Two flat frame plates of a drone, each 2 mm thick, must stay 36 mm apart between their main supports. Twelve spacers do this in each machine, which makes 2,400 a year.

Every spacer stands between a 3.4 mm hole in the lower plate and one straight above it in the upper plate. The same M3 x 8 screws that hold the rest of the frame come through both holes. Electronic units stand close by, with their nearest faces 5 mm from the spacer's axis.

If the spacers alone passed the whole lift of 510 N from plate to plate, each would see 43 N. The upper plate comes off for service, so the threads are used repeatedly. The bay is covered, but damp can get in. Weight counts.

The load is small, so the screw thread sets the size. A 6 mm round bar leaves 1.5 mm of wall round an M3 thread and 2 mm of air to the nearest unit. Its section of 21 mm² carries 43 N at 2 MPa.

I make it from 6061-T6 for its weight and anodise it against damp. It is sawn from bar, then faced, drilled and tapped at each end on the lathe. Facing gives the 36 mm length and square ends, which keep the plates parallel.

The threads are 8 mm deep. An M3 x 8 screw reaches 6 mm in after the 2 mm plate, two diameters of thread, so it can be undone and refitted, and it never bottoms. The core holes go 1.5 mm deeper for the tap's point. A 0.3 mm chamfer keeps burrs off the plates.

CAD program (CadQuery, mm):

```python
"""Standoff."""

import cadquery as cq

PITCH = {3: 0.5, 4: 0.7, 5: 0.8, 6: 1, 8: 1.25}
ROOT_H = 36
STANDOFF_D, STANDOFF_TAP = 6, 8


def tapped(body, face, d, depth):
    """A blind thread with its core hole three pitches deeper."""
    body = body.faces(face).workplane().hole(d, depth)
    return body.faces(face).workplane().hole(d - PITCH[d], depth + 3 * PITCH[d])


standoff = (
    cq.Workplane("XY")
    .circle(STANDOFF_D / 2)
    .extrude(ROOT_H)
    .edges("%CIRCLE")
    .chamfer(0.3)
)
standoff = tapped(standoff, "<Z", 3, STANDOFF_TAP)
standoff = tapped(standoff, ">Z", 3, STANDOFF_TAP)

result = standoff
```
